Each clockwise rotor of a pocket quadcopter has two of these blades, and they must fold down beside the motor for the pocket; with four in a machine, 400,000 are needed a year. The blade turns on a level 1.0 mm pin, 5.8 mm from the shaft, between two springy ears whose inner faces are 3.4 mm apart. The hub's bar begins 1.35 mm inboard of the pin; its top is level with the pin's axis and its underside 0.7 mm lower. The blade must stop a little above level in flight and nearly upright when folded, and must stay folded by itself until it spins. Folded, it may reach 5.6 mm to either side of the pin's middle, and its tip must clear the table 27.7 mm below the pin. It gives 9 g of lift at 20,400 rpm and 13 g at 24,900 rpm.

Spin loads the root far more than lift does. At about 0.15 g, with its centre some 15 mm from the shaft, the blade pulls 0.00015 x 2607² x 0.015 = 15 N at full speed. The eye leaves (2.4 - 1.2) x 3.1 = 3.7 mm² of PA6, so the stress is about 4 MPa.

The tip lies 21.5 mm from the pin. Seen from above, the chord grows to 10.2 mm and narrows to 7 mm at the tip, and the pitch falls from 17° to 10.5°, since the outer part moves faster. The section is 0.7 mm thick in the middle and 0.36 mm at the edges.

A tail 2.4 mm long lies on the hub's bar and stops the blade 6° above level; a heel meets the bar's lower edge at 84° down. The heel's face is set to that edge, 1.35 mm inboard of the pin. Set to touch the bar's underside at the heel's tip, 1.75 mm inboard, it would cut 0.04 mm into the edge at 84°, so the blade would stop at 82° with its tip 0.6 mm further out. The knuckle is 3.1 mm wide, but a coned ring on each side makes it 3.6, so it spreads each ear by 0.1 mm. That friction keeps the blade folded, and the cones open the ears as it goes in.

The part in CadQuery (millimetres):

```python
"""Propeller blade CW."""

from math import cos, radians, sin, tan
import cadquery as cq

PLAY = 0.15  # each side of a moulded piece that moves or drops in
BAR_LOW, HUB_HALF = 1.5, 2.6
PIN_Z = 2.2
EYE_HOLE = 1.2
EAR_R, EAR_T = 1.2, 0.9
EAR_PRELOAD = 0.1
FORK_HALF = HUB_HALF - EAR_T
KNUCKLE_HALF, KNUCKLE_RING_D = FORK_HALF - PLAY, 1.7  # the ears press on a ring round each end of the eye
TAIL_L, NECK_L = 2.4, 3.6
HEEL_L, HEEL_HALF = 1.75, 0.8
BLADE_T, BLADE_EDGE, CAMBER = 0.7, 0.36, 0.04
BLADE_ROWS = [(1.5, -3.3, 2.6, 0.2, 17), (4, -4.2, 4.4, 0, 16), (9, -4.8, 5.4, 0, 14), (15, -4.5, 5.2, 0, 12.5), (21.5, -3, 4, 0, 10.5)]  # out from the pin, trailing edge, leading edge, height, pitch angle
BLADE_RISE, BLADE_FOLD = 6, 84  # from level to the two stops


def camber_line(row, y):
    """Height of the blade's middle surface in one row."""
    _, trailing, leading, height, pitch = row
    return height + y * tan(radians(pitch)) + 4 * CAMBER * (y - trailing) * (leading - y) / (leading - trailing)


def make_propeller_blade_ccw():  # x out from its pin, the leading edge toward +y
    sections = []
    for row in BLADE_ROWS:
        x, trailing, leading = row[:3]
        stations = [(trailing, BLADE_EDGE), ((trailing + leading) / 2, BLADE_T), (leading, BLADE_EDGE)]
        back, face = ([(y, camber_line(row, y) + way * t / 2) for y, t in stations] for way in (1, -1))
        section = (
            cq.Workplane("YZ", origin=(x, 0, 0))
            .moveTo(*face[0])
            .threePointArc(face[1], face[2])
            .lineTo(*back[2])
            .threePointArc(back[1], back[0])
            .close()
        )
        sections.append(section.val())
    blade = cq.Workplane(obj=cq.Solid.makeLoft(sections))

    neck = (  # the neck runs from the knuckle into the blade
        cq.Workplane("YZ")
        .rect(2 * KNUCKLE_HALF, 2 * EAR_R - 0.2)
        .transformed(rotate=(0, 0, BLADE_ROWS[1][4]), offset=(0, camber_line(BLADE_ROWS[1], 0), NECK_L))
        .rect(2 * KNUCKLE_HALF - 1, 0.2)
        .loft(ruled=True)
    )

    rise = radians(BLADE_RISE)
    root = (  # the tail lies on the hub when the blade pulls up
        cq.Workplane("XZ", origin=(0, KNUCKLE_HALF, 0))
        .moveTo(0, EAR_R)
        .lineTo(-TAIL_L, EAR_R)
        .lineTo(-TAIL_L, TAIL_L * tan(rise))
        .lineTo(-EAR_R * cos(rise), EAR_R * sin(rise))
        .threePointArc((EAR_R, 0), (0, EAR_R))
        .close()
        .extrude(2 * KNUCKLE_HALF)
        .edges("|Y and <X and >Z")
        .fillet(0.3)
    )
    blade = blade.union(neck).union(root)

    for side in (-1, 1):  # the rings' cones open the ears as the blade goes in
        ring = cq.Solid.makeCone(
            EAR_R - 0.05,
            KNUCKLE_RING_D / 2,
            PLAY + EAR_PRELOAD,
            pnt=cq.Vector(0, side * KNUCKLE_HALF, 0),
            dir=cq.Vector(0, side, 0),
        )
        blade = blade.union(cq.Workplane(obj=ring))

    # the heel comes up under the hub when the blade is folded
    fold, under = radians(BLADE_FOLD), PIN_Z - BAR_LOW
    x, z = under * sin(fold) - (EAR_R + PLAY) * cos(fold), -HEEL_L * sin(fold) - under * cos(fold)  # the face meets the bar's edge, EAR_R + PLAY inboard of the pin
    heel = (
        cq.Workplane("XZ", origin=(0, HEEL_HALF, 0))
        .polyline([(x, 0), (x, z), (x + 0.6, z), (x + 1.2, 0)])
        .close()
        .extrude(2 * HEEL_HALF)
    )
    eye = cq.Workplane("XZ", origin=(0, 1.5 * HUB_HALF, 0)).circle(EYE_HOLE / 2).extrude(3 * HUB_HALF)
    return blade.union(heel).cut(eye)


result = make_propeller_blade_ccw().mirror("XZ")
```
